Datum: the floor, and the middle of the carrier's rear face. Sides as seen from behind.

- Closes the tail of a factory carrier and carries its rear controls.
- Side covers end 73.75 mm ahead of the face: 600 mm apart outside, 30 to 287 mm high.
- Deck: 547 mm wide, ends 26.5 mm ahead of the face, top at 290. Loads overhang it and must not touch the cover.
- Control panel: 290 × 110 mm, 222 high, M4 screws at ±135 and ±35 mm. Its switches reach inward within ±117 mm.
- Stop button: M22, 170 left, 230 high. Two M18 sensors: ±100, 100 high.
- Laser scanner: 50 mm ahead of the face, beam 60 high, needs 75° each way.
- Mounting brackets reach the inside at ±175 (99 to 139 high) and ±210 (213 to 253).
- Load: hand knocks; a steel bar takes bumps. It is 440 mm wide, 20 to 40 high, and crosses the plane of the rear face.
- 120 a year.

A large thin shell at 120 a year suits vacuum forming: ABS with 3 mm walls, drawn into a hollow tool. The part shrinks away from such a tool, so 2° of draft on the sides and 1° on the roof are enough. The upright corners have a 65 mm radius and the top edge 8 mm. The formed tray, 600 × 257 mm and 72 deep before its underside is cut away, has, with these radii, 1.67 times the area of its mouth, so the sheet starts at 6 mm and thins to 3.6 on average, and to less in the corners.

The roof is 287 mm high at the seam, 3 mm under the deck, so an overhanging load passes over it. It turns inward as a 25 mm rim that stops 1.5 mm short of the deck.

The large openings are routed after forming. The scanner's slot is 450 mm wide and open below, up to 80 mm high; from 50 mm ahead that gives 77° each way. The steel bar stands in the same slot, with 5 mm free at each end. The control hatch is 250 × 90 mm, so the panel laps it by 20 mm at the ends and 10 mm above and below. Holes for the button, sensors and panel screws are drilled in a jig.

The model, in CadQuery:

```python
"""Rear cover. The origin lies on the floor under the middle of the rear face; x points forward and y to the left."""

import math
import cadquery as cq

HALF_LENGTH, HALF_WIDTH, DECK_Z, SKIRT_Z = 400, 300, 290, 30
REAR_SEAM = 327
SEAM = 1.5
WALL, RIM = 3, 25
DRAFT, ROOF_DRAFT = 2, 1  # the cover is formed in a hollow tool, from which it shrinks away
REAR_R = 65
COVER_EDGE = 8
COVER_TOP = 287
BUTTON_HOLE = 22.5
REAR_STOP_Y, SONAR_Y, SONAR_Z, SONAR_HOLE = -170, 100, 100, 18.5
REAR_SLOT_W, REAR_SLOT_TOP, REAR_SLOT_R = 450, 80, 10  # the rear scanner looks out between the cover and the rear bar
PANEL_W = 290
PANEL_H = 110
PANEL_Z = 222
PANEL_LAP = 20
CONTROL_Z = 230
DECK_T = 5
RAIL_TOP = DECK_Z - DECK_T
SIDES = (-1, 1)  # right, left
CLEAR = {3: 3.4, 4: 4.5, 5: 5.5, 6: 6.6, 8: 9}


def sin(degrees):
    return math.sin(math.radians(degrees))


def cos(degrees):
    return math.cos(math.radians(degrees))


def tan(degrees):
    return math.tan(math.radians(degrees))


def corners(length, width, x=0, y=0):
    return [(x + a * length / 2, y + b * width / 2) for a in SIDES for b in SIDES]


PANEL_SCREWS = corners(PANEL_W - PANEL_LAP, PANEL_H - 2 * PANEL_LAP)


def end_block(length, radius, half, draft, low, height, inset=0.0, past=0.0):
    """Upright block on the plan of an end cover whose face is at x = 0 and whose seam, half wide, is at x = length."""
    at_face, at_seam = (half - inset / cos(draft) + (x - length) * tan(draft) for x in (inset, length + past))
    return (
        cq.Workplane("XY", origin=(0, 0, low))
        .polyline([(inset, at_face), (inset, -at_face), (length + past, -at_seam), (length + past, at_seam)])
        .close()
        .extrude(height)
        .edges("|Z and <X")
        .fillet(radius - inset)
    )


def end_body(length, radius, top, edge, low, inset=0.0, past=0.0):
    """The solid form of an end cover, or with inset the room inside it."""
    roof = cq.Plane(
        origin=(length, 0, top - inset),
        xDir=(cos(ROOF_DRAFT), 0, sin(ROOF_DRAFT)),
        normal=(-sin(ROOF_DRAFT), 0, cos(ROOF_DRAFT)),
    )
    above = cq.Workplane(roof).rect(4 * HALF_WIDTH, 4 * HALF_WIDTH).extrude(50)
    return (
        end_block(length, radius, HALF_WIDTH, DRAFT, low, top + 10 - low, inset, past)
        .cut(above)
        .faces(">Z")
        .edges()
        .filter(lambda e: e.Center().x < length + past - 0.1)
        .fillet(edge - inset)
    )


REAR_LENGTH = HALF_LENGTH - REAR_SEAM - SEAM / 2
REAR_FORM = (REAR_LENGTH, REAR_R, COVER_TOP, COVER_EDGE)

REAR_HOLES = [(CLEAR[4], [(y, PANEL_Z + z) for y, z in PANEL_SCREWS]),
              (SONAR_HOLE, [(s * SONAR_Y, SONAR_Z) for s in SIDES]), (BUTTON_HOLE, [(-REAR_STOP_Y, CONTROL_Z)])]
HATCH = (PANEL_W - 2 * PANEL_LAP, PANEL_H - PANEL_LAP, 8)
REAR_SLOT = (REAR_SLOT_W, 2 * (REAR_SLOT_TOP - SKIRT_Z), REAR_SLOT_R)  # centred on the skirt's edge

cover = end_body(*REAR_FORM, SKIRT_Z).cut(end_body(*REAR_FORM, SKIRT_Z - 5, WALL, 5))

# what the rim leaves open for the deck
cover = cover.cut(end_block(REAR_LENGTH, REAR_R, HALF_WIDTH, 0, RAIL_TOP - 5, 20, RIM, 20))

# hatch, scanner slot, sonars and stop button
for (width, height, radius), z in ((HATCH, PANEL_Z), (REAR_SLOT, SKIRT_Z)):
    cover = cover.cut(
        cq.Workplane("XY").box(4 * WALL, width, height).edges("|X").fillet(radius).translate((0, 0, z))
    )
for d, places in REAR_HOLES:
    cover = cover.cut(cq.Workplane("YZ").pushPoints(places).circle(d / 2).extrude(2 * WALL, both=True))

result = cover
```
